In a small wafer robot, this part joins the ball nut of the lift to the carriage that the nut raises and lowers. Take the screw's axis and the top of the nut's flange as datum: the nut's 14 mm body stands 12 mm up from there, the 8 mm screw passes on upwards, and the flange has four M3 clearance holes on a 21 mm circle at 30°, 150°, 210° and 330° (90° points to the carriage). The carriage's upright face is 10.5 mm from the axis, with two M4 clearance holes 22 mm apart, 10.5 mm above the flange; a motor stands 28 mm from the axis on the other side. The lift pushes up with 150 N, and with 300 N if it jams. 120 are needed a year.

The block has to turn a push along the screw into a push on an upright face 10.5 mm away. I mill it from 6061 bar, 32 x 21.5 x 15 mm, and anodise it black.

It sits on top of the nut's flange, so the carriage's weight presses the two together. The four M3 screws are pulled only if the carriage jams on its way down. The bore is 14.5 mm, 0.5 mm over the nut's body, and goes right through for the screw.

A jam at 300 N tips the block about its top edge, 4.5 mm above the M4 screws: 300 × 10.5 / 4.5 = 700 N, or 350 N a screw. That is small beside an M4 screw's preload. The M4 threads are 9.5 mm deep and pass beside the bore. The M3 holes end 6 mm up, 2.5 mm below them. The front corners have 2 mm chamfers.

The part in CadQuery (millimetres):

```python
"""Nut block."""

import math
import cadquery as cq


def polar(r, angle, at=(0, 0)):
    return (at[0] + r * math.cos(math.radians(angle)), at[1] + r * math.sin(math.radians(angle)))


PITCH = {2: 0.4, 2.5: 0.45, 3: 0.5, 4: 0.7, 5: 0.8}  # ISO coarse threads
GT2 = (2, 0.254, 0.376, 0.75, 0.7, 0.44)
LIFT_TEETH = 30
LIFT_BELT = 158
BACK_Y = 51.5
LIFT_MOTOR = (76, -8)
LIFT_C = (LIFT_BELT - GT2[0] * LIFT_TEETH) / 2
SCREW_AT = (LIFT_MOTOR[0], LIFT_MOTOR[1] + LIFT_C)
NUT_Z = 64
NUT_D = 14
NUT_HOLES = [polar(10.5, a) for a in (30, 150, 210, 330)]
NUT_BLOCK_W, NUT_BLOCK_H, NUT_BLOCK_FRONT = 32, 15, 11
NUT_BLOCK_SCREWS = [(SCREW_AT[0] + dx, 74.5) for dx in (-11, 11)]


def blind_tap(face, points, d, depth):
    """Tapped holes to cut, from a workplane whose normal points into the part."""
    return (
        face.pushPoints(points)
        .circle(d / 2)
        .extrude(depth)
        .pushPoints(points)
        .circle((d - PITCH[d]) / 2)
        .extrude(depth + 2 * PITCH[d])
    )


high, rear = NUT_BLOCK_H, BACK_Y - SCREW_AT[1]
bottom = cq.Workplane("XY")
back = cq.Workplane("XZ", origin=(0, rear, 0))

block = (
    cq.Workplane("XY")
    .box(NUT_BLOCK_W, NUT_BLOCK_FRONT + rear, high, centered=(True, False, False))
    .translate((0, -NUT_BLOCK_FRONT, 0))
    .edges("|Z")
    .edges("<Y")
    .chamfer(2)
    .faces(">Z")
    .workplane(origin=(0, 0, 0))
    .hole(NUT_D + 0.5)
    .cut(blind_tap(bottom, NUT_HOLES, 3, 5))
    .cut(blind_tap(back, [(x - SCREW_AT[0], z - NUT_Z) for x, z in NUT_BLOCK_SCREWS], 4, 9.5))
)

result = block
```
